- Back plate of a wall-mounted 300 W braking resistor; it carries all other parts. 3,000 a year.
- Datum: x from the centreline, z up from the lower edge. The mounting face is 17 mm off the wall.
- Wall: M4 screws at x = ±71, z = 13 and 329; one person hangs the unit.
- Two elements at 240 °C, x = ±34. Lower feet: M4 screws 6 mm either side, z = 137. Upper feet: strips 24 x 1.5 mm, held near z = 319, free to rise 0.9 mm.
- Terminal block: M4 screw at (0, 93). Grooves under it, 4.6 mm wide and 1 mm deep at x = ±14, can stop it turning. Keep it cool.
- Cable saddle: M4 at (±19, 30), 60 N downward pull.
- Cover: M4 at (±40, 10); two hooks, 14 mm deep, behind the top edge at z = 344, x = ±47 to ±61.
- Earth: M6 bolt at (45, 90).

The mounting face must stand off the wall, so one sheet is folded to a hat section. In 1.2 mm galvanised steel this leaves 15.8 mm of air behind the deck. A turret punch and press brake make it without a dedicated large die.

Two keyholes hang it on started screws; the lower slots are open, so its lower edge is first slid down behind the heads of theirs, with the top tilted out. Then the top swings in over the upper heads and the unit drops 8 mm. It can't be pushed on flat: the lower screws then meet their slots 5 mm above the edge, and their heads don't pass the 4.5 mm width. The sheet would hold under two turns of M4 thread, so nine 5.4 mm holes take clinch nuts.

Each upper foot slides under a lanced bridge with 1.8 mm of height for its 1.5 mm strip. This holds the foot to the deck but lets it rise. Two half-sheared pegs, 4 mm across and 0.7 mm high, enter the block's grooves.

Rows of staggered 18 x 2.5 mm slots between elements and terminals make heat take a longer way round. The deck's top corners are cut back to give the hooks room.

The part in FreeCAD (millimetres):

```python
"""Base."""

import FreeCAD as App
import Part
from FreeCAD import Vector

SIDES = (-1, 1)
M4_CLEAR = 4.5
HEIGHT, BASE_W, BASE_CHAMFER = 345, 160, 5
BASE_T, BASE_R, FLANGE_TOP, DECK_W, DECK_H = 1.2, 1.2, 339, 122, 17
DECK_FLAT = DECK_W - 2 * (BASE_R + BASE_T)
FIX_X, FIX_Z, FIX_PITCH = 71, 13, 316  # wall face: four M4 screws at 142 x 316
KEY_D, KEY_DROP = 9, 8  # keyholes
BREAK_L, BREAK_W, BREAK_COUNT, BREAK_PITCH, BREAK_STEP = 18, 2.5, 5, 21, 5.5  # staggered slots that hold the heat back
BREAK_FIELDS = ((112, 4), (329, 3))  # lowest row and number of rows
NUT_HOLE = 5.4
PEG_D, PEG_H, PEG_OFF = 4, 0.7, 12  # half-sheared pegs under the terminal block
BRIDGE_L, BRIDGE_W, BRIDGE_H, BRIDGE_Z = 30, 6, 3, 319  # lanced bridges; the hot elements grow 0.9 and their upper feet slide under these
STUD_HOLE = 6.6
STUD_AT = (45, 90)
COVER_T = 1
DECK_TOP = HEIGHT - COVER_T
LIP_X = 40
LIP_SCREW_Z = 10
ELEMENT_X = 34
ELEMENT_Z = 152
FOOT_X = 6
FOOT_SCREW = 15
BLOCK_Z = 93
POLE_X = 14
SADDLE_Z = 30
SADDLE_X = 19
BREAKS = [((i - (BREAK_COUNT - 1 - j % 2) / 2) * BREAK_PITCH, z + j * BREAK_STEP)
          for z, rows in BREAK_FIELDS for j in range(rows) for i in range(BREAK_COUNT - j % 2)]
FOOT_SCREWS = [(s * ELEMENT_X + k * FOOT_X, ELEMENT_Z - FOOT_SCREW) for s in SIDES for k in SIDES]
LIP_SCREWS = [(s * LIP_X, LIP_SCREW_Z) for s in SIDES]
SADDLE_SCREWS = [(s * SADDLE_X, SADDLE_Z) for s in SIDES]
NUTS = FOOT_SCREWS + LIP_SCREWS + SADDLE_SCREWS + [(0, BLOCK_Z)]
PEGS = [(s * POLE_X, BLOCK_Z + s * PEG_OFF) for s in SIDES]
OUT = Vector(0, -1, 0)  # from the wall to the deck


def mirrored(half):
    """A line that is symmetric about x = 0, from its right half."""
    return [(-x, y) for x, y in reversed(half)] + list(half)


def prism(points, along):
    """Extruded polygon."""
    return Part.Face(Part.makePolygon(points + points[:1])).extrude(along)


def hole(x, z, diameter):
    """Cutter for a round hole, from the wall to the deck."""
    return Part.makeCylinder(diameter / 2, DECK_H, Vector(x, 0, z), OUT)


def slot(start, end, width):
    """Cutter for a slot between two end centres (x, z), from the wall to the deck."""
    p, q = Vector(start[0], 0, start[1]), Vector(end[0], 0, end[1])
    along = (q - p).normalize() * (width / 2)
    across = Vector(-along.z, 0, along.x)
    edges = [Part.LineSegment(p + across, q + across),
             Part.Arc(q + across, q + along, q - across),
             Part.LineSegment(q - across, p - across),
             Part.Arc(p - across, p - along, p + across)]
    return Part.Face(Part.Wire([e.toShape() for e in edges])).extrude(OUT * DECK_H)


def raised(back):
    """Pegs and bridges, set back from the deck's face."""
    y = back - DECK_H
    shapes = [Part.makeCylinder(PEG_D / 2, PEG_H, Vector(x, y, z), OUT) for x, z in PEGS]
    for s in SIDES:
        points = [Vector(s * ELEMENT_X + dx, y + dy, BRIDGE_Z - BRIDGE_W / 2)
                  for dx, dy in mirrored([(BRIDGE_L / 2, 0), (BRIDGE_L / 2 - BRIDGE_H, -BRIDGE_H)])]
        shapes.append(prism(points, Vector(0, 0, BRIDGE_W)))
    return shapes


# folded sheet
outer, inner = DECK_W / 2, DECK_W / 2 - BASE_T
section = mirrored([(inner, BASE_T - DECK_H), (inner, 0), (BASE_W / 2, 0),
                    (BASE_W / 2, -BASE_T), (outer, -BASE_T), (outer, -DECK_H)])
base = prism([Vector(x, y, 0) for x, y in section], Vector(0, 0, HEIGHT))
for radius, levels in ((BASE_R + BASE_T, (0, -DECK_H)), (BASE_R, (-BASE_T, BASE_T - DECK_H))):
    bends = [e for e in base.Edges
             if e.Length > HEIGHT - 1 and abs(e.CenterOfMass.x) < BASE_W / 2 - 1
             and any(abs(e.CenterOfMass.y - y) < 0.01 for y in levels)]
    base = base.makeFillet(radius, bends)

# outline with open slots below and keyholes above
edge, deck = BASE_W / 2, DECK_FLAT / 2
outline = mirrored([(edge - BASE_CHAMFER, 0), (edge, BASE_CHAMFER), (edge, FLANGE_TOP - BASE_CHAMFER), (edge - BASE_CHAMFER, FLANGE_TOP),
                    (deck, FLANGE_TOP), (deck, DECK_TOP)])
base = base.common(prism([Vector(x, 0, z) for x, z in outline], OUT * DECK_H))
cutters = []
for x in [s * FIX_X for s in SIDES]:
    key_z = FIX_Z + FIX_PITCH
    cutters.append(slot((x, -FIX_Z), (x, FIX_Z), M4_CLEAR))
    cutters.append(slot((x, key_z - KEY_DROP), (x, key_z), M4_CLEAR))
    cutters.append(hole(x, key_z - KEY_DROP, KEY_D))

cutters += [hole(x, z, NUT_HOLE) for x, z in NUTS]
cutters.append(hole(*STUD_AT, STUD_HOLE))
reach = (BREAK_L - BREAK_W) / 2
cutters += [slot((x - reach, z), (x + reach, z), BREAK_W) for x, z in BREAKS]
base = base.cut(cutters).removeSplitter()

# pegs and bridges, then the hollows behind them
base = base.fuse(raised(0)).removeSplitter()
base = base.cut(raised(BASE_T)).removeSplitter()

result = base
Part.show(result)
```
